We need 120,000 a year of the intermediate gear in a robot vacuum's side-brush drive, two per robot. It takes the motor's 5,000 rpm down to about 1,040 and passes it to the output wheel.

It turns on a fixed steel pin of 2 mm. Heights count from the case ledge below it; a cover closes the room at 9.1 mm.

- Motor pinion: acetal, 10 teeth, shift +0.45, 14.5 mm from the pin, teeth from 4.9 to 8.9 mm.
- Output wheel: acetal, 58 teeth, shift −0.45, 17 mm from the pin, teeth from 0.2 to 3.8 mm. Its 7 mm shaft continues up past the idler.
- All teeth: module 0.5, 20°.

The brush takes 0.033 N m in normal sweeping and 0.09 N m when it catches. The box is greased.

The two centre distances set the teeth: 48 for the motor pinion and 10 for the output wheel, moulded as one piece so that they cannot slip on each other. PA6 runs against two acetal gears, which wears less than acetal on acetal.

Ten teeth would be undercut at the root without a shift of at least 0.42, so the small end has +0.45. The big end has −0.45 to match its pinion. Its tip radius of 12.2 mm clears the output shaft by 1.3 mm.

When the brush catches, the small teeth carry 0.09 N m / 14.5 mm = 6 N over 3.6 mm, which is light. The wall between their root and the bore is 1 mm.

The bore is 2.12 mm, with a lead-in at both ends. At 8.7 mm long the gear has 0.4 mm of end play. A groove 1.8 mm deep in the big wheel evens out the wall so that the rim stays round.

The model, in build123d:

```python
"""Brush idler, drawn upside down: z = 0 is the top face of its big wheel, which runs 8.9 mm above the case ledge."""

import math
from build123d import *

BODY_R = 150
DRAFT = 0.6
MODULE = 0.5
BACKLASH = 0.05
GEAR_FACE = 3.6
GEAR_LENGTH = 8.7
PIN_D = 2
PINION = (10, 0.45)
BRUSH_TRAIN = [(PINION, (48, -0.45)), (PINION, (58, -0.45))]
ADD = Mode.ADD
CUT = Mode.SUBTRACT


def polar(r, angle):
    return (r * math.cos(math.radians(angle)), r * math.sin(math.radians(angle)))


def outline(points, r=0):
    """A closed outline. A point (x, y, "arc") is the middle of an arc between its neighbours, and (x, y, radius) a rounded corner."""
    edges = []
    for before, here, ahead in zip(points[-1:] + points, points, points[1:] + points):
        if "arc" in here:
            edges.append(Edge.make_three_point_arc(before[:2], here[:2], ahead[:2]))
        elif "arc" not in ahead:
            edges.append(Edge.make_line(here[:2], ahead[:2]))
    with BuildSketch() as plan:
        make_face(edges)
        for x, y, radius in (corner for corner in points if len(corner) == 3 and "arc" not in corner and corner[2]):
            fillet(plan.vertices().sort_by_distance((x, y))[0], radius)
        if r:
            fillet(plan.vertices(), r)
    return plan.sketch


def level(shape, z):
    """The edges that lie flat at that height."""
    return [edge for edge in shape.edges() if all(abs((edge @ t).Z - z) < 0.001 for t in (0, 0.3, 0.6))]


def rooted(prism, start, radius):
    """The prism with a fillet to the plane that it stands on."""
    ground = Solid.make_box(8 * BODY_R, 8 * BODY_R, 1, start.shift_origin(start.from_local_coords((-4 * BODY_R, -4 * BODY_R))).offset(-1))
    body = ground.fuse(prism).solid()
    roots = [edge for edge in level(body, start.origin.Z) if edge.length < 8 * BODY_R - 1]
    return body.fillet(radius, roots).cut(ground).solid()


def draw(sketch, z0, z1, mode=ADD, draft=DRAFT, root=0, tip=0):
    """Extrudes a sketch from z0 to z1. It narrows toward z1 by the draft; walls to 3 mm go without the usual one.
    Root is a fillet to the face that it stands on; tip rounds its end, or the floor of a pocket."""
    depth, start = abs(z1 - z0), Plane((0, 0, z0), z_dir=(0, 0, z1 - z0))
    prisms = [extrude(Pos(0, 0, z0) * face, depth, dir=start.z_dir, mode=Mode.PRIVATE).solid() for face in sketch.faces()]
    if draft > DRAFT or draft and depth > 3.01:
        prisms = [prism.draft([face for face in prism.faces() if abs(face.normal_at().Z) < 0.5], start, draft) for prism in prisms]
    if tip:
        prisms = [prism.fillet(tip, level(prism, z1)) for prism in prisms]
    if root:
        prisms = [rooted(prism, start, root) for prism in prisms]
    add(prisms, mode=mode)


def spin(profile, mode=ADD):
    """Revolves a profile of (radius, z) about z."""
    add(revolve(Plane.XZ * outline(profile), Axis.Z, mode=Mode.PRIVATE), mode=mode)


def teeth(count, shift, turn=0):
    """An involute spur wheel of 20 degrees with a tooth at the angle turn."""
    pitch, pressure = MODULE * count / 2, math.radians(20)
    root, tip = pitch - MODULE * (1.25 - shift), pitch + MODULE * (0.9 + shift)

    def involute(r):
        angle = math.acos(min(pitch * math.cos(pressure) / r, 1))
        return math.tan(angle) - angle

    def half(r):
        thickness = MODULE * (math.pi / 2 + 2 * shift * math.tan(pressure)) - BACKLASH
        return math.degrees(thickness / (2 * pitch) + involute(pitch) - involute(r))

    points, middle = [], (root + tip) / 2
    for k in range(count):
        a = turn + 360 * k / count
        points += [polar(root, a - half(root)), (*polar(middle, a - half(middle)), "arc"), polar(tip, a - half(tip))]
        points += [polar(tip, a + half(tip)), (*polar(middle, a + half(middle)), "arc"), polar(root, a + half(root))]
    return outline(points)


def big_teeth(count, shift):
    return teeth(count, shift, 180 / count)


big = BRUSH_TRAIN[0][1]
small = PINION

with BuildPart() as gear:
    draw(big_teeth(*big), 0, GEAR_FACE, draft=0)
    draw(teeth(*small), GEAR_FACE, GEAR_LENGTH, draft=0)
    hub, rim = MODULE * small[0] / 2 + 1, MODULE * big[0] / 2 - 2.2
    if rim - hub > 1.5:
        spin([(hub, 0), (hub + 0.2, GEAR_FACE / 2), (rim - 0.2, GEAR_FACE / 2), (rim, 0)], CUT)
    r = PIN_D / 2 + 0.06
    spin([(0, 0), (r + 0.3, 0), (r, 0.3), (r, GEAR_LENGTH - 0.3), (r + 0.3, GEAR_LENGTH), (0, GEAR_LENGTH)], CUT)

result = gear.part
```
